One light rail carries the left drive of a combat robot; points are (distance behind the frame's front, height) in mm. It stands in 12.2 mm bulkhead grooves from 27 to 643 (M6 at heights 50/105/160 in front, 50/92/135 behind), holds 35 × 10 bearings for axles at (105.1, 115) and (586.4, 115), each loaded with 4.3 kN, and for a gear shaft at (488, 90), and covers a greased gear case on its inner face, with M5 at (442, 44/136) and (540, 49/131), 5 mm dowels at (423/592.5, 90) and a 22 mm pinion hub entering 8.5 mm at (555.5, 90). M5 screws join floor (60/230/400/522/620, 25), beam (311, 31/44), shelf (363/383, 134), receiver plate (196/232, 150), cross bars (262/405, 173) and cross angle (531, 180); chain shoes need M6 at (290/342, 158), also 15 and 30 lower, and (462/482, 152), rubber mounts M4 at (592/616, 141).

Nearly everything here is a hole in one flat plate, so the rail is laser-cut from 12 mm 6061, then bored and tapped. The nominal thickness fits the grooves. It also takes a 10 mm bearing and leaves a 2 mm lip for it to stop against. Rolled plate can be a few tenths thicker, though, and the grooves allow only 0.2 mm: measure it, and if it is over 12.1 mm, mill the outer face down to 12 mm at both ends, where they enter the grooves.

- The gear bearing's seat is bored from the inner face and the axle bearings' seats from the outer face.
- The pinion's pocket is 26 mm across and 10 mm deep. It clears the hub by 2 mm round and 1.5 mm at its end. It is blind, since a through hole would let the grease out.
- The top edge steps up and down to the height of each cross member, shelf and plate, so they screw straight down into it without brackets.
- Three windows, one below the front axle and two behind it, save about 0.67 kg.
- The long shoe has three rows of threads, 15 mm apart, so it can follow the chain as it wears.

The model, in CadQuery:

```python
"""Left rail."""

import math
import cadquery as cq

LENGTH = 670
HEIGHT = 198
RIM_T = 5
LID_T = 8
BELLY, FLOOR_T = 22, 3
DECK, EAVES = BELLY + FLOOR_T, HEIGHT - RIM_T - LID_T  # foot and top of the walls
BULKHEAD_T = 30
FLOOR_RAIL_Y = (60, 230, 400, 522, 620)
BEAM_Y = 311
BEAM_SCREW_Z = (31, 44)
RAIL_T = 12
RAIL_GROOVE = 3
RAIL_END = BULKHEAD_T - RAIL_GROOVE
RAIL_SCREW_Z = {"front": (50, 105, 160), "rear": (50, 92, 135)}
RAIL_TOP, RAIL_NOSE, RAIL_HUMP = 150, 172, 160
RAIL_WINDOWS = [(52, 46, 135, 84), (150, 46, 272, 130), (286, 54, 410, 116)]
CROSS_BAR = 12
CROSS_BAR_Y = (262, 405)
ANGLE_Y = 510
ANGLE_W = 35
ANGLE_T = 5
ANGLE_SCREW_Y = ANGLE_Y + 21
CHAIN_06B = dict(pitch=9.525, roller=6.35, inner=5.72, over=8.53, pin=3.28, pin_l=13.5, high=8.26, waist=8.26, plate=1.05, tooth=5.3)


def pitch_radius(chain, teeth):
    return chain["pitch"] / 2 / math.sin(math.pi / teeth)


def chain_reach(chain, n1, n2, links, rise):
    """How far apart along y two sprockets stand, whose heights differ by rise."""
    r1, r2, c = pitch_radius(chain, n1), pitch_radius(chain, n2), links * chain["pitch"] / 2
    for _ in range(40):
        a = math.asin((r1 - r2) / c)
        c = (links - n1 * (0.5 + a / math.pi) - n2 * (0.5 - a / math.pi)) * chain["pitch"] / 2 / math.cos(a)
    return math.sqrt(c * c - rise * rise)


def polar(r, angle, about=(0, 0)):
    return (about[0] + r * math.cos(math.radians(angle)), about[1] + r * math.sin(math.radians(angle)))


MOTOR_Z = 90
TYRE_D = 230
AXLE_Z = TYRE_D / 2
GEAR_AXIS = (488, MOTOR_Z)
MODULE = 1.5
PINION_TEETH = 18
GEAR_TEETH = 72
GEAR_CENTRES = MODULE * (PINION_TEETH + GEAR_TEETH) / 2
DRIVE_MOTOR = (GEAR_AXIS[0] + GEAR_CENTRES, MOTOR_Z)
HOUSING_EAR_AT = 65
HOUSING_EARS = [polar(HOUSING_EAR_AT, a) for a in (135, 180, 225)]
HOUSING_SCREWS = [HOUSING_EARS[0], HOUSING_EARS[2], (52, 41), (52, -41)]
HOUSING_DOWELS = [HOUSING_EARS[1], (GEAR_CENTRES + 37, 0)]
BEARING_6003 = dict(bore=17, ring=22.8, d=35, w=10)
BEARING_LIP = 2.5
PINION_POCKET_D, PINION_POCKET_DEEP = 26, 10  # blind, since the rail is the gear case's cover
DRIVE_TEETH, WHEEL_TEETH, FRONT_LINKS, REAR_LINKS = 12, 38, 106, 48
REAR_SLACK = 0.25  # the short chain's centres stand so much closer than taut
FRONT_AXLE = (GEAR_AXIS[0] - chain_reach(CHAIN_06B, DRIVE_TEETH, WHEEL_TEETH, FRONT_LINKS, AXLE_Z - MOTOR_Z), AXLE_Z)
REAR_AXLE = (GEAR_AXIS[0] + chain_reach(CHAIN_06B, DRIVE_TEETH, WHEEL_TEETH, REAR_LINKS, AXLE_Z - MOTOR_Z) - REAR_SLACK, AXLE_Z)
SHOE_TRAVEL = 15
SHOE_SCREWS, SHOE_ROWS = [(290, 158), (342, 158)], 3  # the rail has a row of holes for each length of travel: two pitches of chain in all
REAR_SHOE_SCREWS = [(462, 152), (482, 152)]
SHELF_Z = 134
SHELF_Y = (354, 476)
SHELF_SCREW_Y = (363, 383)
BUFFER_Y, BUFFER_Z = (592, 616), 141
RECEIVER_SCREW_Y = (196, 232)
PITCH = {3: 0.5, 4: 0.7, 5: 0.8, 6: 1, 8: 1.25, 10: 1.5, 12: 1.75, 14: 2}
TAP_DRILL = {3: 2.5, 4: 3.3, 5: 4.2, 6: 5, 8: 6.8, 10: 8.5, 12: 10.2, 14: 12}
CLEAR = {3: 3.4, 4: 4.5, 5: 5.5, 6: 6.6, 8: 9, 10: 11, 12: 13.5}
LEAD_IN = 0.5
PRESS, SLIP = 0.02, 0.02  # a hole is so much under or over what goes into it
UP, DOWN = (0, 0, 1), (0, 0, -1)


def bore(at, along, d, depth):
    return cq.Workplane(cq.Plane(origin=at, normal=along)).circle(d / 2).extrude(depth)


def face_holes(points, d, depth=RAIL_T):
    return cq.Workplane("XY").pushPoints(points).circle(d / 2).extrude(depth)


def seat(part, at, along, d, depth):
    """A bored seat with its lead-in."""
    lead_in = cq.Solid.makeCone(d / 2 + LEAD_IN, d / 2, LEAD_IN, cq.Vector(*at), cq.Vector(*along))
    return part.cut(bore(at, along, d, depth)).cut(cq.Workplane(obj=lead_in))


def window(x0, y0, x1, y1, radius):
    return (
        cq.Workplane("XY")
        .center((x0 + x1) / 2, (y0 + y1) / 2)
        .rect(x1 - x0, y1 - y0)
        .extrude(RAIL_T)
        .edges("|Z")
        .fillet(radius)
    )


def rail_plate():
    """x runs back from the frame's front, y is the height above the ground; z runs outward from the right rail's inner face. The left rail is its mirror image, with its outer face at z = -12."""
    lug, ledge, end = EAVES - CROSS_BAR, EAVES - ANGLE_T, LENGTH - RAIL_END
    first, second = (y - CROSS_BAR / 2 - 2 for y in CROSS_BAR_Y)
    points = [(RAIL_END, DECK), (end, DECK), (end, RAIL_TOP), (ANGLE_Y + 55, RAIL_TOP), (ANGLE_Y + ANGLE_W, ledge), (ANGLE_Y + 8, ledge), (ANGLE_Y + 8, RAIL_TOP + 3),
              (ANGLE_Y - 4, RAIL_TOP + 3), (ANGLE_Y - 12, RAIL_HUMP), (second + 28, RAIL_HUMP), (second + 16, lug), (second, lug), (second, SHELF_Z), (SHELF_Y[0] - 4, SHELF_Z),
              (SHELF_Y[0] - 4, lug), (first, lug), (first - 10, RAIL_TOP), (RAIL_END + 45, RAIL_TOP), (RAIL_END + 25, RAIL_NOSE), (RAIL_END, RAIL_NOSE)]
    plate = cq.Workplane("XY").polyline(points).close().extrude(RAIL_T).edges("|Z").fillet(2)
    for box in RAIL_WINDOWS:
        plate = plate.cut(window(*box, 14))
    return plate


RAIL_SEAT, RAIL_BORE = BEARING_6003["d"] - PRESS, BEARING_6003["d"] - 2 * BEARING_LIP


def rail_seats():
    """Centre, the face that it is bored from, and its direction."""
    return [(GEAR_AXIS, 0, UP), (FRONT_AXLE, RAIL_T, DOWN), (REAR_AXLE, RAIL_T, DOWN)]


def cut_face_holes(rail):
    y, z = GEAR_AXIS
    screws = [(y + a, z + b) for a, b in HOUSING_SCREWS] + [(BEAM_Y, h) for h in BEAM_SCREW_Z]
    dowels = [(y + a, z + b) for a, b in HOUSING_DOWELS]
    buffers = [(b, BUFFER_Z) for b in BUFFER_Y]
    shoes = [(a, b - k * SHOE_TRAVEL) for a, b in SHOE_SCREWS for k in range(SHOE_ROWS)] + REAR_SHOE_SCREWS
    return (
        rail.cut(face_holes(screws, CLEAR[5]))
        .cut(face_holes(dowels, 5 + SLIP))
        .cut(face_holes(buffers, 4))  # M4
        .cut(face_holes(shoes, 6))  # M6
    )


def rail_edge_holes():
    """Place, direction, thread size and length of thread."""
    mid = RAIL_T / 2
    holes = [((RAIL_END, z, mid), (1, 0, 0), 6, 15) for z in RAIL_SCREW_Z["front"]]
    holes += [((LENGTH - RAIL_END, z, mid), (-1, 0, 0), 6, 15) for z in RAIL_SCREW_Z["rear"]]
    holes += [((y, DECK, mid), (0, 1, 0), 5, 12) for y in FLOOR_RAIL_Y]
    tops = [(y, EAVES - CROSS_BAR) for y in CROSS_BAR_Y] + [(y, SHELF_Z) for y in SHELF_SCREW_Y] + [(y, RAIL_TOP) for y in RECEIVER_SCREW_Y]
    return holes + [((*p, mid), (0, -1, 0), 5, 12) for p in tops] + [((ANGLE_SCREW_Y, EAVES - ANGLE_T, mid), (0, -1, 0), 5, 17)]


def make_right_rail():
    rail = rail_plate()
    for centre, face, along in rail_seats():
        rail = seat(rail, (*centre, face), along, RAIL_SEAT, BEARING_6003["w"])
        rail = rail.cut(face_holes([centre], RAIL_BORE))
    rail = rail.cut(face_holes([DRIVE_MOTOR], PINION_POCKET_D, PINION_POCKET_DEEP))
    rail = cut_face_holes(rail)
    for at, along, size, thread in rail_edge_holes():
        rail = rail.cut(bore(at, along, TAP_DRILL[size], thread + 3 * PITCH[size]))
        rail = rail.cut(bore(at, along, size, thread))
    return rail


result = make_right_rail().mirror("XY")
```
